- Closes the rear end of a cylindrical spring housing on a robot arm and keeps dirt off the springs.
- Datum: the housing's rear face, on its centre line.
- The face is a ring, 300 mm outside and 248 mm inside, with eight M8 threads, 20 mm deep, on a 280 mm circle.
- A moving piston of 238 mm diameter comes out of the housing by up to 28 mm and must not touch.
- The springs push against the housing's other end, so in normal work no spring force reaches this piece. Their near ends push the piston toward it, with about 17 kN when the arm is upright and 30 kN at full lean; only the piston's rod, pinned to the arm, holds it back.
- It swings with the housing and is knocked in handling.
- It comes off when the springs are serviced.
- Hall with dust and splashes. Quantity: 1,000 a year.

A flat plate would hit the piston, so the lid is a shallow dish. Its floor is 7 mm thick and lies 33 mm behind the joint, which leaves 5 mm behind the piston at its furthest point. The inside is 246 to 248 mm across, about 4 mm clear all round.

It carries no working load, so the side wall of about 6 mm is set by casting and rough handling. Ductile iron survives knocks, and a sand pattern for a plain round dish is cheap.

The flange is 12 mm thick and is faced on both sides. Its back is cut down to a 263 mm neck, so each 13 mm screw head sits on a flat with 2 mm to spare. M8 × 30 screws then have 18 mm in the housing. The outside is painted.

The springs stay loaded when the lid comes off, so the lid carries a warning. If the rod's pin is drawn first with the arm upright, the piston moves 5 mm and presses on the lid with about 17 kN, and whoever then undoes the screws has that force behind the lid. At full lean the springs throw the piston back 217 mm, and the blow may break the lid. So a label of 100 × 60 mm is stuck on the flat back, which is 234 mm across, after painting: "Loaded springs, 17 to 30 kN. Set the arm upright and take the lid off only while the rod is pinned. Before drawing the pin, bolt a screw jack to the housing in the lid's place to hold the piston." It is polyester, printed under a clear film against splashes and wiping, with an adhesive for rough painted castings.

Whoever starts at the pin doesn't see the lid's back. The housing's designer is therefore asked for the same label on the side of the barrel, near the rod's end.

The part in FreeCAD (millimetres):

```python
"""Balancer lid. Z runs forward along the housing's centre line; the housing's rear face, the datum, lies at z = -110."""

import math
import FreeCAD as App
import Part
from FreeCAD import Vector

STOCK = 3  # on cast faces that are machined
CLEARANCE = {3: 3.4, 4: 4.5, 5: 5.5, 6: 6.6, 8: 9, 10: 11, 12: 13.5, 16: 17.5}


def polar(r, angle):
    return r * math.cos(math.radians(angle)), r * math.sin(math.radians(angle))


def ring(d, count):
    """A bolt circle whose holes straddle the axes."""
    return [polar(d / 2, (k + 0.5) * 360 / count) for k in range(count)]


def turned(profile):
    """A profile of (radius, level) revolved about Z, with its corners rounded by their own third number."""
    points = [Vector(p[0], 0, p[1]) for p in profile]
    corners = []  # start and end of each corner, and the middle of its arc
    for k, p in enumerate(points):
        if len(profile[k]) < 3:
            corners.append((p, p, None))
            continue
        radius = profile[k][2]
        back = (points[k - 1] - p).normalize()
        ahead = (points[(k + 1) % len(points)] - p).normalize()
        half = back.getAngle(ahead) / 2
        length = radius / math.tan(half)
        middle = p + (back + ahead).normalize() * (radius / math.sin(half) - radius)
        corners.append((p + back * length, p + ahead * length, middle))
    edges = []
    for k, (start, end, middle) in enumerate(corners):
        if middle is not None:
            edges.append(Part.Arc(start, middle, end).toShape())
        edges.append(Part.LineSegment(end, corners[(k + 1) % len(corners)][0]).toShape())
    return Part.Face(Part.Wire(edges)).revolve(Vector(0, 0, 0), Vector(0, 0, 1), 360)


def rod(d, low, high, at=(0, 0)):
    return Part.makeCylinder(d / 2, high - low, Vector(at[0], at[1], low))


BALANCER_R = 150
BALANCER_BACK = -110
BALANCER_BORE = 248
LID_SCREWS, LID_FLANGE, LID_CROWN = ring(280, 8), BALANCER_BACK - 12, -150  # the crown's flat back takes the warning label, 100 x 60, after painting
LID_NECK = 263  # the flange's back is faced down to it
BALANCER_LID_CUTS = {
    "joint": [rod(2 * BALANCER_R + 20, BALANCER_BACK, BALANCER_BACK + 50)],
    "screws": [rod(CLEARANCE[8], LID_FLANGE - 1, BALANCER_BACK + 1, p) for p in LID_SCREWS],
}


def balancer_lid_body():
    return turned([(0, LID_CROWN), (129, LID_CROWN, 12), (129.5, LID_FLANGE - STOCK, 1.5), (BALANCER_R - 0.5, LID_FLANGE - STOCK, 2), (BALANCER_R, BALANCER_BACK + STOCK), (0, BALANCER_BACK + STOCK)])


def balancer_lid_room():
    """The piston lies in it with the arm upright."""
    rim = BALANCER_BACK + STOCK + 1
    return turned([(0, LID_CROWN + 7), (BALANCER_BORE / 2 - 1, LID_CROWN + 7, 6), (BALANCER_BORE / 2, rim), (0, rim)])


def sleeve(bore, outer, low, high):
    return rod(outer, low, high).cut(rod(bore, low - 1, high + 1))


blank = balancer_lid_body().cut(balancer_lid_room()).cut(sleeve(LID_NECK, 2 * BALANCER_R, LID_CROWN, LID_FLANGE))

result = blank
for rooms in BALANCER_LID_CUTS.values():
    for room in rooms:
        result = result.cut(room)

Part.show(result)
```
